Please design the bottom of the spill tray for a chemical wet bench. It lies on flat, level ground. Four polypropylene panels, 12.7 mm thick, stand on the same ground around it. Their inner faces are 1,955.6 mm apart from side to side and 1,409.6 mm from front to back, and the lowest is 280 mm high. The joints with your part must hold leaked acid or alkali up to that edge, at density 1.2 and up to 50 °C. Two tanks stand above it, each on three upright bearers 838 mm long and 12.7 mm wide. A polypropylene post, 100 x 12.7 mm, and a small pipe support also stand on it. A brim-full tank puts 6 kN on its three bearers, up to 3 kN of it on the middle one. The tray is hosed and mopped out from behind. We build 20 benches a year.

The ground carries this part, so bending hardly matters; tightness and chemical resistance do. Under a middle bearer the pressure is only 3,000 / (838 × 12.7) = 0.28 MPa.

I choose polypropylene, because it stands both liquids and welds to the panels around it. At 12.7 mm it matches their thickness, so both sides of each seam heat alike. It is one sheet, 1,955.6 x 1,409.6 mm, with no joint and no hole for a leak to find. The panels stand outside its edges, which puts every seam in an open inside corner that the welding gun reaches from above.

A router trims the sheet square to size. The edges stay sharp and straight, since each butts against a panel face. The top is plain, with nothing of its own to stop a mop.

The model, in OpenSCAD:

```openscad
// Floor.

$fn = 96;

LENGTH = 1981;
DEPTH = 1435;
SHEET = 12.7;
INSIDE = LENGTH - 2 * SHEET;
width = INSIDE;
height = DEPTH - 2 * SHEET;
thickness = SHEET;

translate([-width / 2, 0, 0])
    cube([width, height, thickness]);
```
